Glazed porcelain is never quite flat, and in our resistor bank a steel washer presses on it with 12 kN, rising to 17 kN when hot. High spots would crack it. Design the layer that goes between them.

The steel washer is 26 mm outside with a 10.5 mm hole, on a 10 mm rod. The porcelain's end face is 27 mm across and its bore is 11.5 mm, opening to 12.5 mm at the edge. The layer must not creep away under steady load and heat, since the clamp force has to last for years, and it should add little settling of its own. 16,000 a year.

Rubber or soft plastic would even out the face but flow under a lasting 12 kN in the heat, and the clamp force would go with it. Mica sheet gives a little at the high spots and then stays put.

I keep it thin, 0.5 mm, because thickness adds settling. Outside diameter and hole follow the steel washer, 26 and 10.5 mm, so the whole pressed area is covered. The hole also centres the layer on the rod. Over the bearing ring of about 408 mm² the average pressure is 29 MPa at 12 kN and 42 MPa at 17 kN.

A flat ring in thin sheet is die-cut in one stroke.

CAD program (build123d, mm):

```python
"""Cushion washer."""

from build123d import *

ROD_HOLE = 10.5
ROD_WASHER_D = 26
CUSHION_T = 0.5                                     # mica between rod washer and porcelain
ON_FLOOR = (Align.CENTER, Align.CENTER, Align.MIN)
outside = ROD_WASHER_D
bore = ROD_HOLE
height = CUSHION_T
edge = 0

with BuildPart() as part:
    Cylinder(outside / 2, height, align=ON_FLOOR)
    Hole(bore / 2)
    if edge:
        chamfer(part.edges().filter_by(GeomType.CIRCLE).group_by(SortBy.RADIUS)[-1], edge)

result = part.part
```
